At each end of a sheet-metal folder's leaf, a sleeve slides on a vertical round stem, 25.95 mm in diameter, so that the leaf can be lowered by up to 5 mm to suit the sheet. Taking the hinge axis as zero, the stem's head ends 35 mm below it, and a hardened washer, 25.2 mm inside and 42 mm outside, carries the sleeve from 280 mm below; the 20 mm leaf plate is welded to the sleeve's inner side, and an M8 bolt from the front, 160 mm below the hinge, locks it to the stem. Each sleeve, of 1,000 a year, passes 14.5 kN down to its washer and up to 390 N m of tilting from the stem, in an unheated shop, with a fixed upright 25 mm behind the stem's axis.

Even folding depends on the leaf staying square to its stems, so the sleeve fills the whole 245 mm between head and washer. In its 26 mm bore the stem has 0.05 mm of play. Over this length 390 N m becomes about 390 / (0.245 × 2 / 3) = 2.4 kN on each half of the bore, which plain oiled steel can bear.

The outside is 42 mm, like the washer, and stays 4 mm clear of the upright. Inside its 1 mm chamfers the lower face presses on the washer with 14,500 / (π / 4 × (40² − 28²)) = 23 N/mm².

The wall is 8 mm thick, enough to tap M8 straight into it for the lock bolt.

S235 suits these loads and the weld to the leaf. I start from thick tube, face and chamfer it, and bore and tap it only in the welded leaf, since welding would pull a finished bore out of line.

The part in FreeCAD (millimetres):

```python
"""Sleeve, upright on its lower face at z = 0, which lies 280 below the hinge axis; the front looks to -y.

WORK_Z (the hinge axis) and SLEEVE_Z (the lower face) are heights above the floor."""

import FreeCAD as App
import Part
from FreeCAD import Vector

WORK_Z = 860
EDGE = 1
SLEEVE_D = 42
SLEEVE_L = 245
CRANK_DOWN = 35
STEM_D = 26
SLEEVE_Z = WORK_Z - CRANK_DOWN - SLEEVE_L
LOCK_D = 8
LOCK_DOWN = 160
LOCK_SINK = 9.5

sleeve = Part.makeCylinder(SLEEVE_D / 2, SLEEVE_L)
sleeve = sleeve.cut(Part.makeCylinder(STEM_D / 2, SLEEVE_L))
sleeve = sleeve.makeChamfer(EDGE, [e for e in sleeve.Edges if isinstance(e.Curve, Part.Circle)])

lock_at = Vector(0, -SLEEVE_D / 2, WORK_Z - LOCK_DOWN - SLEEVE_Z)
inward = Vector(0, 1, 0)
lock_hole = Part.makeCylinder(LOCK_D / 2, SLEEVE_D / 2, lock_at, inward)
# 90 degree countersink: as deep as its radius
lock_sink = Part.makeCone(LOCK_SINK / 2, 0, LOCK_SINK / 2, lock_at, inward)
sleeve = sleeve.cut(lock_hole.fuse(lock_sink))

result = sleeve
Part.show(result)
```
